This part forms the mouth of a square air filter vessel. The vessel is folded from 2.5 mm stainless sheet, 230 x 230 mm outside, and open at the top. A lid closes it with four M8 screws at ±95 mm in both directions from the centre, over a flat rubber gasket 2 mm thick.

The filter cartridge, 176 mm across, is lifted out through the mouth every few weeks, so the threads see regular use. A blower draws the vessel down to as much as 0.15 bar below the air outside. The air brings in dust and drops of drink. Keep within 260 mm square. 300 a year.

Sheet of 2.5 mm can hold neither a gasket nor a thread, so the mouth gets a thick flat frame, welded on. It is stainless 304 like the vessel, which resists the drink and welds without a change of metal.

The frame is 246 mm square and stands 8 mm past the walls, which gives the outer weld a ledge. The opening is round, 190 mm, so the cartridge passes with 7 mm to spare all round. A round hole in a square plate leaves wide corners, and there the four M8 threads fit without cutting into the gasket's inner edge. The narrowest sealing face is still 28 mm.

At 8 mm thick the plate gives each M8 screw as much thread as its diameter, so no loose nuts are needed inside. Suction pulls the lid onto the gasket, so the screws only have to press the rubber.

CAD program (CadQuery, mm):

```python
"""Vessel rim."""

import cadquery as cq

VESSEL_W = 230
VESSEL_SCREWS = [(x, y) for x in (-95, 95) for y in (-95, 95)]

result = (
    cq.Workplane("XY")
    .box(VESSEL_W + 16, VESSEL_W + 16, 8, centered=(True, True, False))
    .edges("|Z")
    .fillet(10)
    .faces(">Z")
    .workplane(origin=(0, 0, 8))
    .hole(190)
    .pushPoints(VESSEL_SCREWS)
    .hole(8)
)
```
